We need the lower half of the joint that holds a quadcopter's four arms. The arm roots are 6 mm thick and lie between this part and a 2.5 mm deck above them.

From the craft's centre, x aft and y sideways, the roots cover x = ±18.4 to ±39.5 out to y = ±19.4. Left and right roots meet at y = 0 without being joined. M3 screws pass up through everything at (±22.4, ±14.5), (±34.3, ±11.4) and (±30, 0).

Four other screws hold the control boards. Their 5.7 mm heads lie under the deck at (±15.25, ±15.25) and must stay within reach of a key from below.

Each motor pulls up with 25 N at (±98.5, ±121). The underside comes within 2 mm of the ground. We build 2,000 craft a year, with one of these in each.

When all four motors pull, the arms bend the joint upward at both sides. The deck above is pressed together and this plate is stretched. At the centre line one pair of arms gives 25 x 121 = 3,025 N mm. Plate and deck lie 8.25 mm apart, middle to middle, so the pull is 367 N.

I use 2 mm phenolic laminate, routed. Across each pair of roots the plate is 19.9 mm long less a 3.2 mm hole, or 33 mm² of section. That makes 11 MPa, which is low for this sheet.

One plate serves both pairs. It is 77 mm long and 38 mm wide at the roots, with ten 3.2 mm holes. Between the pairs it narrows to 21 mm, which leaves the board screws' heads open to a key, with at least 0.5 mm round each head.

The model, in build123d:

```python
"""Clamp plate."""

from build123d import *

PLATE_T = 2
M3_HOLE = 3.2
ARM_POST = (34.3, 11.4)
ROOT_SCREW = (22.4, 14.5)
KEY_SCREW_X = 30
CLAMP_WAIST = 10.5
CORNERS = [(1, 1), (-1, 1), (1, -1), (-1, -1)]  # signs of x and y: rear right, front right, rear left, front left


def four(x, y):
    return [(sx * x, sy * y) for sx, sy in CORNERS]


def both_sides(corners):
    """An outline that is symmetric about y = 0, from the corners (x, y, radius) of its right half."""
    return corners + [(x, -y, r) for x, y, r in reversed(corners) if y]


def both_ends(corners):
    """An outline that is symmetric about x = 0, from the corners (x, y, radius) of its rear half."""
    return corners + [(-x, y, r) for x, y, r in reversed(corners) if x]


def outline(corners):
    """A face from corners (x, y, radius)."""
    with BuildSketch(mode=Mode.PRIVATE) as sketch:
        with BuildLine():
            FilletPolyline([c[:2] for c in corners], radius=[c[2] for c in corners], close=True)
        make_face()
    face = sketch.face()
    return face if face.normal_at().Z > 0 else -face


with BuildPart() as plate:
    with BuildSketch():  # all of it lies under the deck
        add(outline(both_sides(both_ends([(38.5, 15.5, 4), (26, 19, 5), (18.6, 19, 3.5), (18.6, CLAMP_WAIST, 4)]))))
    extrude(amount=PLATE_T)
    with Locations(*four(*ROOT_SCREW), *four(*ARM_POST), (KEY_SCREW_X, 0), (-KEY_SCREW_X, 0)):
        Hole(M3_HOLE / 2)

result = plate.part
```
